Two bent walls form the rim of a guitar's sound box, one on each half. The yearly need is 12,000.

- The outer face follows half of this outline (mm from the centre line at the tail; corners joined by straight lines, then rounded): (65, 0) R250, (195, 36) R120, (190, 183) R195, (113, 317) R50, (141, 374) R95, (160, 460) R68, (63, 480) R260. The other half is its mirror image.
- Top and back panels are glued to its edges, with 90 mm between them.
- At both ends it is glued to a block 60 wide. A rib on the block, 30 wide and centred, stays visible between the two walls. The step beside the rib is cut to suit the wall.
- The strings push the two blocks together; allow 550 N per wall.
- Indoor use, down to 30% humidity.

The tight spot is the waist, where the outer face bends to a 50 mm radius. A 2.5 mm maple strip strains 1.25/51.25 = 2.4% there, which steamed wood on a heated form can take. A 4 mm strip would strain 3.8% and break more often. The end load is light for this section: 550 N over 2.5 x 90 mm is 2.4 MPa, and the glued panels keep the curve from opening.

Each strip stops 15 mm from the centre line, against the block's rib. That leaves a glue face 15 mm wide at each end and no joint between the two walls to line up.

The strip is a plain 90 mm high with square edges and no holes. Turned over, the same piece fits the other half, so one bending form and one stock item serve both.

The part in OpenSCAD (millimetres):

```openscad
// Side.

$fn = 360;

BODY_L = 480;
DEPTH = 96;
RIM = [[65, 0, 250], [195, 36, 120], [190, 183, 195], [113, 317, 50], [141, 374, 95], [160, 460, 68], [63, BODY_L, 260]]; // x, y, radius
PANEL_T = 3;
SIDE_T = 2.5;
RIM_H = DEPTH - 2 * PANEL_T;
RIB_W = 30;

function unit(v) = v / norm(v);

// Points of the arc that rounds a corner, from the side of before to that of after.
function corner_arc(before, corner, after, radius) =
    let (
        u = unit(before - corner),
        v = unit(after - corner),
        angle = acos(u * v),
        inward = unit(u + v),
        along = unit(v - u),
        centre = corner + inward * radius / sin(angle / 2),
        turn = 180 - angle,
        steps = ceil(turn * $fn / 360)
    )
    [for (i = [0 : steps])
        let (a = turn * (i / steps - 0.5))
        centre + radius * (along * sin(a) - inward * cos(a))];

// One half of the body's outline, closed along the centre line.
module outline() {
    points = [[0, 0], for (p = RIM) [p.x, p.y], [0, BODY_L]];
    polygon([
        points[0],
        for (i = [0 : len(RIM) - 1])
            each corner_arc(points[i], points[i + 1], points[i + 2], RIM[i][2]),
        points[len(points) - 1]
    ]);
}

module inside() {
    offset(delta = -SIDE_T) outline();
}

module middle() {
    square([RIB_W, 3 * BODY_L], center = true);
}

linear_extrude(RIM_H, center = true)
    difference() {
        outline();
        inside();
        middle();
    }
```
